This is the front of an LC fibre plug: it enters the port, latches, and seats a sprung barrel. Sizes in mm; x runs back from the nose, z up from the fibre axis.

- Port: 4.69 square. Nose 4.47 square, corners R0.4, for 12.1; front recess 3.1 by 3.4 deep.
- Latch: root from x 1.2, 3.3 wide, top z 3.4. Ears 4.3 wide, top z 5.05, catch x 8.6; they must sink below z 3.9. A trigger presses its 2.3 wide beam with a lip at x 12.8 to 13.3, underside z 6.7; behind the lip the trigger's underside is at z 6.92, which leaves room for a nub on the beam.
- Barrel: cone, 30 degrees a side, 1.9 across at x 3.15, then hexagon, 2.8 across flats, two facing sideways. Float 0.15.
- Rear body: spigot 3.5 square, corners R0.9, x 6.4 to its shoulder at 12.3; top rib 0.5 wide; side keys x 8.9 to 9.8, 1.7 high, 2.2 from the axis.

Pull 50 N; 500 matings; UL 94 V-0; 800,000 yearly.

Latch and frame are one moulding in V-0 polyamide 6, which is cheap and bends well. The halves open sideways, freeing the space under the latch and the windows; cores from both ends form the bores.

The latch leaf is 0.6 mm thick and rises at 16 degrees towards the catch, so a pull runs along it: 50 / (0.6 × 3.3) = 25 MPa before bending. Moist polyamide yields at about 45 MPa, and I estimate that bending uses up the rest. The pull is therefore not safely held; PEI would be the remedy, at a higher price.

The barrel's seat is 3.1 mm across flats, which gives the 0.15 mm float. Behind it a 3.6 mm socket leaves 0.43 mm side walls. A 0.6 mm slit in the top, from the rear end to x 4.0, lets them spread over the keys and then takes the rib. The windows are 1.0 by 1.8 mm.

The frame ends at 12.2 mm, 0.1 mm short of the shoulder. Side dimples 0.2 mm deep keep the gate scar off the sliding face.

The model, in CadQuery:

```python
"""Housing."""

import math
import cadquery as cq

NOSE = 4.47
NOSE_R = 0.4
RECESS_D, RECESS_L = 3.1, 3.4
CATCH_X, EAR_TOP, EAR_W = 8.6, 5.05, 4.3
ROOT_X, ROOT_TOP, ROOT_W, BEAM_W = 1.2, 3.4, 3.3, 2.3
FERRULE_OUT = 4.95
TIP_X = CATCH_X - 10.4
HALF, PLAY = NOSE / 2, 0.1  # PLAY: across each moulded fit, and past each snap
SHOULDER_X, SLOT_W = 12.3, 0.6
SLOT_X = 4.0  # the slit runs on under the latch, and ends in the thick wall of the barrel's seat
HOUSING_L = SHOULDER_X - PLAY  # the spring holds the seam open
WINDOW_X = 8.8
WINDOW_L = 1.0
WINDOW_H = 1.8
DIMPLE_X, DIMPLE_D, DIMPLE_DEPTH = 5.1, 1.0, 0.2  # the gate's scar lies in it, below the face that slides in the port
LEAF_X, LEAF_T, LEAF_ANGLE = 3.6, 0.6, 16  # the leaf points at the catch, so that a pull runs straight down it
CROTCH_X = 3.3
NUB_X, LATCH_END, LATCH_TOP = 13.3, 13.8, 6.9
SOCKET_W, SOCKET_R = 3.6, 0.9  # takes the rear body's spigot
BARREL_X = TIP_X + FERRULE_OUT
STROKE = 1.2
FLOAT = 0.15
CONE_D, CONE_ANGLE, FLANGE_AF, FLANGE_L = 1.9, 30, 2.8, 2.05
SPRING_X = BARREL_X + FLANGE_L
SPIGOT_X = SPRING_X + STROKE
LIP_Z = 6.7


def flange(across_flats, length):
    """A cone that runs into a hexagon: the barrel's flange, and its seat in the housing."""
    grown = CONE_D + 2 * length * math.tan(math.radians(CONE_ANGLE))
    cone = (
        cq.Workplane("XY")
        .polyline([(0, 0), (0, CONE_D / 2), (length, grown / 2), (length, 0)])
        .close()
        .revolve(360, (0, 0, 0), (1, 0, 0))
    )
    across_corners = across_flats / math.cos(math.radians(30))
    return cq.Workplane("YZ").polygon(6, across_corners).extrude(length).intersect(cone)


def on_leaf(x, depth=0):
    """A point on the top of the latch's leaf in side view, or depth under it."""
    angle = math.radians(LEAF_ANGLE)
    return x, ROOT_TOP + (x - LEAF_X) * math.tan(angle) - depth / math.cos(angle)


crotch, under_catch, over_catch = on_leaf(CROTCH_X, LEAF_T), on_leaf(CATCH_X, LEAF_T), (CATCH_X, EAR_TOP)
foot_x, crest_x = 7.2, 8.4
ear = [under_catch, over_catch, (crest_x, EAR_TOP), on_leaf(foot_x)]

# ears: a ramp in front, the catch behind
ears = cq.Workplane("XZ").polyline(ear + [on_leaf(foot_x, LEAF_T)]).close().extrude(EAR_W / 2, both=True)
# they flare from the leaf's width
flare = (
    cq.Workplane("XY")
    .polyline([
        (CATCH_X, -EAR_W / 2), (CATCH_X, EAR_W / 2), (8.0, EAR_W / 2),
        (foot_x, ROOT_W / 2), (foot_x, -ROOT_W / 2), (8.0, -EAR_W / 2),
    ])
    .close()
    .extrude(EAR_TOP)
)
ears = ears.intersect(flare)

# latch root, and the leaf that bends
root = (
    cq.Workplane("XZ")
    .polyline([(ROOT_X, HALF), (CROTCH_X, HALF), crotch, *ear, on_leaf(LEAF_X), (ROOT_X, ROOT_TOP)])
    .close()
    .extrude(ROOT_W / 2, both=True)
)
for (x, z), radius in ((ROOT_X, ROOT_TOP), 0.35), (crotch, 0.5), (on_leaf(LEAF_X), 4):
    root = root.edges(cq.selectors.NearestToPointSelector((x, 0, z))).fillet(radius)

# thumb beam, with a nub at its end
beam = (
    cq.Workplane("XZ")
    .polyline([
        under_catch, (11.3, 4.6), (12.3, 5.35), (13.5, 5.8), (LATCH_END, LATCH_TOP),
        (NUB_X, LATCH_TOP), (NUB_X, LIP_Z - PLAY), over_catch,
    ])
    .close()
    .extrude(BEAM_W / 2, both=True)
    .edges(">X")
    .fillet(0.15)
)

# frame
frame = (
    cq.Workplane("YZ")
    .rect(NOSE, NOSE)
    .extrude(HOUSING_L)
    .edges("|X")
    .fillet(NOSE_R)
    .faces("<X")
    .edges()
    .chamfer(0.25)
)

recess = cq.Workplane("YZ").circle(RECESS_D / 2).extrude(RECESS_L)

# the barrel's seat
seat = (
    flange(FLANGE_AF + 2 * FLOAT, SPIGOT_X - BARREL_X)
    .rotate((0, 0, 0), (1, 0, 0), 30)  # two flats face the side walls
    .translate((BARREL_X, 0, 0))
)

socket = (
    cq.Workplane("YZ")
    .workplane(offset=SPIGOT_X - PLAY)
    .rect(SOCKET_W, SOCKET_W)
    .extrude(HOUSING_L - (SPIGOT_X - PLAY))
    .edges("|X")
    .fillet(SOCKET_R)
)

# round-ended slit, which keys the rear body and lets the side walls spread
slit = cq.Workplane("XY").moveTo(HOUSING_L, 0).slot2D(2 * (HOUSING_L - SLOT_X), SLOT_W).extrude(HALF)

window = cq.Workplane("XY").box(WINDOW_L, NOSE, WINDOW_H).translate((WINDOW_X + WINDOW_L / 2, 0, 0))

housing = ears.union(root).union(beam).union(frame)
housing = housing.cut(recess).cut(seat).cut(socket).cut(slit).cut(window)
for y in (-HALF, HALF):
    dimple = cq.Workplane("XZ", origin=(DIMPLE_X, y, 0)).circle(DIMPLE_D / 2).extrude(DIMPLE_DEPTH, both=True)
    housing = housing.cut(dimple)

result = housing
```
